- A spring pushes a sliding rod out of its sleeve; this piece ends the stroke at the rod's upper end, at every pick of a gripper.
- Datum: the rod's end face, which lies level with the sleeve's top at full stroke.
- Rod: 4.96 mm across, countersunk to 3.5 mm, bored 3.3 mm for 1.5 mm, then tapped M3x0.5 down to 7 mm.
- Sleeve: brass, with an opening of 6.3 mm at its top.
- An M10x1 nut, 8.9 mm in the bore, must pass over it.
- Load: up to 50 mJ of spring energy if the rod is let go from a 15 mm stroke; 200 N if the gripper snags.
- It must come off with a spanner to change the spring.
- Dry indoor air.
- Yearly need: 3,000.

A standard M3 hexagon head is 5.5 mm across flats and finds no proper seat round the sleeve's 6.3 mm opening, so this screw is made specially. Its head is 7 mm across flats and 7.4 mm over its turned corners, and the nut still passes over it. That leaves about 10 mm² on the brass: 200 / 10 = 20 MPa in a snag.

Because it takes a blow at every lift, it is turned from 42CrMo4 hexagon bar, supplied at 30 HRC, and nickel plated against rust. There is no relief groove under the head, where a notch would be the weakest place. Instead the shank stays plain at 3 mm for 1 mm and meets the head in a 0.2 mm radius, which the rod's countersink clears.

The stud is 6 mm long, within the 7 mm of tapped depth. The snag adds 200 / 5.03 = 40 MPa in the thread. The head is 3.2 mm high: 2.2 mm of hexagon for the spanner under a rounded crown.

The part in build123d (millimetres):

```python
"""Stop screw. Its head rests on the sleeve and ends the outward stroke; z = 0 is the underside of the head."""

import math
from typing import NamedTuple
from build123d import *

class Thread(NamedTuple):
    d: float
    pitch: float
    core_d: float

    @property
    def tap_drill(self):
        return round(self.d - self.pitch, 1)

    @property
    def lead_in(self):
        return (self.d - self.core_d) / 2


M3 = Thread(3, 0.5, 2.3)
HEAD_AF = 7
HEAD_CORNER_D = 7.4
HEAD_HEX_H = 2.2
HEAD_H = 3.2
HEAD_CROWN_D = 6.6
HEAD_CROWN_R = 0.5
HEAD_STUD_L = 6
HEAD_ROOT_R = 0.2


def stud_tip(thread, z):
    """Half outline (r, z) of the chamfered tip of a stud that points down and ends at z."""
    return [(0, z), (thread.core_d / 2, z), (thread.d / 2, z + thread.lead_in)]


def corners_at(sketch, *points):
    """The sketch's vertices at these (r, z) places."""
    return [v for v in sketch.vertices() if any(math.dist((v.X, v.Y), p) < 1e-4 for p in points)]


def hexagon_piece(across_flats, outline, root=None, root_r=0):
    """A piece turned from hexagon bar, with two flats facing along y; root is a corner of the outline that takes a fillet."""
    heights = [z for _, z in outline]
    with BuildPart() as piece:
        with BuildSketch(Plane.XY.offset(min(heights))):
            RegularPolygon(across_flats / 2, 6, major_radius=False)
        extrude(amount=max(heights) - min(heights))
        with BuildSketch(Plane.XZ) as turned:
            Polygon(*outline, align=None)
            if root:
                fillet(corners_at(turned, root), root_r)
        revolve(mode=Mode.INTERSECT)
    return piece.part


corner, crown = HEAD_CORNER_D / 2, HEAD_CROWN_D / 2
root = (M3.d / 2, 0)
outline = [*stud_tip(M3, -HEAD_STUD_L), root, (corner, 0), (corner, HEAD_HEX_H - (corner - crown)), (crown, HEAD_HEX_H),
           (crown, HEAD_H), (0, HEAD_H)]
with BuildPart() as screw:
    add(hexagon_piece(HEAD_AF, outline, root, HEAD_ROOT_R))
    fillet(screw.edges().group_by(Axis.Z)[-1], HEAD_CROWN_R)

result = screw.part
```
